- Two of these hold a wire bundle at both ends of a hollow robot joint, so that it twists only between them.
- The bundle: fine-stranded PTFE wires, just under 4 mm across.
- Seat one: the end of an aluminium tube, 12 mm bore, 16.4 mm outside.
- Seat two: a 12 mm hole in a circuit board 1.6 mm thick. A turning tube ends 4.6 mm below the board's upper face and must not be touched.
- The same part should fit both seats.
- The joint turns ±360°.
- Some gear grease may reach it.
- 3,600 a year.

Rubber can hold itself in the seat and grip the wires at once, and NBR tolerates the grease. The shape is a plain flanged bush, compression moulded.

Its body is 12.3 mm across, so a 12 mm hole squeezes it by 0.3. The bore is 3.5 mm, a little under the bundle. Pressing the body in tightens that grip further.

The body is 4 mm long. Through the board it ends 0.6 mm short of the turning tube; a longer one would soon rub. A rim of 15.3 mm, 1.5 thick, stops it from going through and still fits on the end of the 16.4 mm tube.

Both ends of the bore have 0.8 mm chamfers, so the twisting wires don't bend over a sharp edge. A knife slit, made after moulding, lets the guard go round the wires.

The part in build123d (millimetres):

```python
"""Large cable guard. Squeezed into the wire tube's output end and into the drive board, it grips the bus on both sides of the joint.
It is slit to go round the wires"""

import math
from dataclasses import dataclass
from build123d import *

LEAD_IN = 0.5
BAND = 8  # width of the blue ring at each seam between two links
LIP_SEAT = 2
LIP_GAP = 0.3  # between the lip and the next housing's mouth
CAP_BOSS = 8.4
SPIGOT = 2
REAR_PLATE = 5
SEAL_SEAT = 6
BOARD = 1.6
MOUNT = 3
MAGNET_RING = 2
SENSOR_GAP = 1.4
GUARD = 4
GUARD_RIM = 1.5
CLIP_ROOM = 2.5
TUBE_NUT = 3
MOTOR_POLE = 2  # length of a pole on the motor's magnet ring, as the AS5304 reads it


@dataclass(frozen=True)
class JointSize:
    """Diameters and lengths of one size of joint, and the stations along its axis that follow from them."""

    name: str
    d: float  # barrel and neck
    front: float  # from the neck's axis to the barrel's mouth
    neck: float  # from the barrel's axis to the neck's shoulder
    seam: float  # where the cap's slanted seam crosses the axis
    top: float
    face: float  # the cap's rounded square
    dish: float
    wall: float
    screw: float
    screws: int
    dowel: float
    socket_d: float  # the neck's bore, which takes an output flange
    ledge: float  # width of that bore's floor
    ledge_depth: float
    gear_d: float
    gear_circle: float
    race_d: float  # between the rings of the crossed roller bearing
    race: float
    brim: float
    spline_d: float
    spline: float
    spline_circle: float
    teeth_d: float
    plate: float
    stator_d: float
    stator_bore: float
    stack: float
    winding: float
    rotor_bore: float
    bearing: tuple  # bore, outside, width
    seal_d: float
    seal: float
    nose_seal: tuple  # bore, outside, width
    circlip: tuple  # groove, thickness
    flats: float  # on both ends of the shaft
    shaft_bore: float
    tube: tuple  # outside, bore
    tube_bearing: tuple
    guard_bore: float  # a little under the bus that it grips
    rear_circle: float
    brake_d: float
    brake: float
    brake_screw: float
    pillar_circle: float
    post: float  # across the flats of the lower pillars
    mount_d: float
    board_gap: float  # from the mount to the drive board
    tracks: tuple  # outside and bore of the motor's magnet ring, outside of the output's

    r = property(lambda j: j.d / 2)
    shoulder_z = property(lambda j: -j.front - BAND)  # the next link's shoulder
    output_z = property(lambda j: 1 - j.front)
    race_z = property(lambda j: j.output_z + j.spline)
    brim_z = property(lambda j: j.race_z + j.race)
    plate_z = property(lambda j: j.brim_z + j.brim)
    seat_z = property(lambda j: j.plate_z + j.plate)
    stack_z = property(lambda j: j.seat_z + SPIGOT + 1 + j.winding)
    rear_z = property(lambda j: j.stack_z + j.stack + j.winding + 1 + SPIGOT)
    front_bearing_z = property(lambda j: j.seat_z + SPIGOT - j.bearing[2])
    spring_z = property(lambda j: j.rear_z + 1)
    rear_bearing_z = property(lambda j: j.spring_z - j.bearing[2])
    seal_z = property(lambda j: j.front_bearing_z - SEAL_SEAT)
    brake_z = property(lambda j: j.rear_z + REAR_PLATE)
    shaft_end_z = property(lambda j: j.brake_z + j.brake + 5)
    track_z = property(lambda j: j.shaft_end_z + 2 + MAGNET_RING)
    encoder_z = property(lambda j: j.track_z + SENSOR_GAP)
    mount_z = property(lambda j: j.encoder_z + BOARD)
    nut_z = property(lambda j: j.mount_z + MOUNT)
    tube_bearing_z = property(lambda j: j.nut_z - j.tube_bearing[2])
    drive_z = property(lambda j: j.nut_z + j.board_gap)
    boss_z = property(lambda j: j.top - CAP_BOSS)
    web_z = property(lambda j: j.output_z - 5)
    flange_z = property(lambda j: j.shoulder_z - LIP_SEAT)
    mouth_d = property(lambda j: j.gear_d + 2 * LIP_GAP)
    rear_bore = property(lambda j: j.stator_d - 3)
    rear_d = property(lambda j: j.rear_circle + 9)
    lead_circle = property(lambda j: j.stator_d - 9)
    lead_hole = property(lambda j: 2.5 * j.screw)
    brake_circle = property(lambda j: j.brake_d - 2.5 * j.brake_screw)
    brim_bore = property(lambda j: j.race_d - 4)
    plug_bore = property(lambda j: j.socket_d - 5 * j.screw)
    nose_d = property(lambda j: j.bearing[0] - 1)
    nose_z = property(lambda j: (j.output_z + 3, j.race_z + 4))
    nose_seal_z = property(lambda j: j.nose_z[0] - CLIP_ROOM - j.nose_seal[2])
    tip_z = property(lambda j: j.nose_seal_z - 0.8)
    tube_seat_z = property(lambda j: j.tip_z - 0.7)
    hub_z = property(lambda j: j.brake_z + j.brake - 8)
    tube_end_z = property(lambda j: j.nut_z + TUBE_NUT)
    seam_screw = property(lambda j: 2 * j.screw + 4)  # lengths of the screws
    gear_screw = property(lambda j: 10 * j.screw)
    output_screw = property(lambda j: 5 * j.screw + 5)
    board_d = property(lambda j: j.pillar_circle + 10)
    encoder_d = property(lambda j: j.tracks[0] + 13)
    pole_circle = property(lambda j: sum(j.tracks[:2]) / 2)
    poles = property(lambda j: round(math.pi * j.pole_circle / MOTOR_POLE))


LARGE = JointSize("Large", d=120, front=63, neck=70, seam=42, top=83, face=102, dish=68, wall=5, screw=4, screws=12, dowel=4,
                  socket_d=96, ledge=8, ledge_depth=12, gear_d=110, gear_circle=102, race_d=90, race=22, brim=3, spline_d=86, spline=10,
                  spline_circle=77, teeth_d=64, plate=5, stator_d=85, stator_bore=53, stack=18, winding=5, rotor_bore=32,
                  bearing=(25, 37, 7), seal_d=32, seal=4, nose_seal=(22, 28, 4), circlip=(21, 1.2), flats=22.5, shaft_bore=19,
                  tube=(17, 12), tube_bearing=(15, 21, 4), guard_bore=3.5, rear_circle=93, brake_d=71, brake=19, brake_screw=3,
                  pillar_circle=82, post=8, mount_d=78, board_gap=6, tracks=(50, 42, 34.5))


def chamfered(profile):
    """The corners of a closed profile of (r, z), or (r, z, chamfer)."""
    corners = []
    for before, (r, z, *chamfer), after in zip([profile[-1], *profile], profile, [*profile[1:], profile[0]]):
        ways = [(Vector(*other[:2]) - Vector(r, z)).normalized() * chamfer[0] for other in (before, after)] if chamfer else [Vector()]
        corners += [(r + way.X, z + way.Y) for way in ways]
    return corners


def turn(profile, on=Plane.XY, mode=Mode.ADD, radius=0):
    """Revolves a profile about a plane's z; radius rounds its corners off the axis."""
    with BuildSketch(Plane(on.origin, on.x_dir, -on.y_dir)) as section:
        with BuildLine():
            Polyline(chamfered(profile), close=True)
        make_face()
        if radius:
            fillet([v for v in section.vertices() if v.X > 0], radius)
    revolve(section.sketch, Axis(on.origin, on.z_dir), mode=mode)


j = LARGE

r, bore = j.tube[1] / 2 + 0.15, j.guard_bore / 2
with BuildPart() as guard:
    turn([(bore, -GUARD, 0.8), (r, -GUARD, LEAD_IN), (r, 0), (r + GUARD_RIM, 0), (r + GUARD_RIM, GUARD_RIM, 0.4), (bore, GUARD_RIM, 0.8)])

result = guard.part
```
